- Insulates the copper in one slot of a motor's stator from the steel core. The winding works at 400 V.
- Slot, from the inner face of its wedge: 8 mm wide there, 11 mm wide at the floor, 19 mm deep, with 3 mm corner radii at the floor.
- The core is 180 mm long with sharp stamped edges. The coil ends begin to spread 8 mm beyond it at each end.
- The wires are drawn in after the liner, rubbing along it; then everything is varnished.
- Copper needs as much of the slot as possible.
- The motor is switched off at 150 C.
- 36 per motor, 108,000 a year.

The danger is less the voltage than the steel edges and the rubbing wires, so the liner must be tough as well as thin. Polyester film of 0.3 mm is both. It takes only 0.6 mm of the slot's width, and melts far above 150 C, though long running above 130 C would age it.

It goes in as a U that follows the slot: two flanks leaning outward, a floor with the slot's 3 mm corners, and open toward the wedge, which closes it. A closed tube would shut the wires out. If the flanks ended flush with the wedge's inner face, only the film's 0.3 mm edge would part the copper from the steel along that joint, and a blank cut slightly narrow would leave steel bare. So each flank runs on by 3 mm, and is folded over the copper under the wedge once the wires are in, which makes that path about 3 mm. Until then it lies along the tooth's tip, clear of the slot's opening. The program shows it folded. The folds take 0.3 mm of the slot's depth, under 2% of the copper's room, and the winding's designer is asked to begin the copper that much farther from the wedge.

At 192 mm it stands 6 mm out of the core at each end. That keeps the copper off the sharp edges and lengthens the path for leakage, and still ends 2 mm before the coil ends spread.

With 108,000 a year the blank must be simple: a plain rectangle, cut on a steel-rule die and creased hot over a form.

CAD program (build123d, mm):

```python
"""Slot liner, folded as it is once the wires are in. The origin lies on the motor's axis, at one end of the liner; y points out to the slot's floor, with the wedge's inner face at y = 93."""

from build123d import *

STACK_L = 180
SLOT = [(1.4, 91), (4, 92.2), (4, 93), (5.5, 112)]
SLOT_R = 3
LINER = 0.3
CUFF = 6
FOLD = 3  # how far each flank reaches over the copper, from the slot's side


def mirrored(points, radii):
    """A section that is alike left and right, from its right side upward, with a radius at each point."""
    with BuildSketch() as outline:
        Polygon(*points, *[(-x, z) for x, z in points[::-1]], align=None)
        for (x, z), radius in zip(points, radii):
            if radius:
                fillet([outline.vertices().sort_by_distance((side * x, z))[0] for side in (-1, 1)], radius)
    return outline.sketch


def coil_side():
    return mirrored([(SLOT[2][0] - LINER, SLOT[2][1] + LINER), (SLOT[3][0] - LINER, SLOT[3][1] - LINER)], [0, SLOT_R - LINER])


gap = Pos(0, SLOT[2][1]) * Rectangle(2 * (SLOT[2][0] - FOLD), 4 * LINER)  # between the two folds
outline = mirrored(SLOT[2:], [0, SLOT_R]) - coil_side() - gap
height = STACK_L + 2 * CUFF
draft = 0
place = Location()
edge = 0

with BuildPart() as body:
    extrude(outline.face(), amount=height, taper=draft)
    if edge:
        fillet(body.edges().group_by(Axis.Z)[-1], edge)

result = place * body.part
```
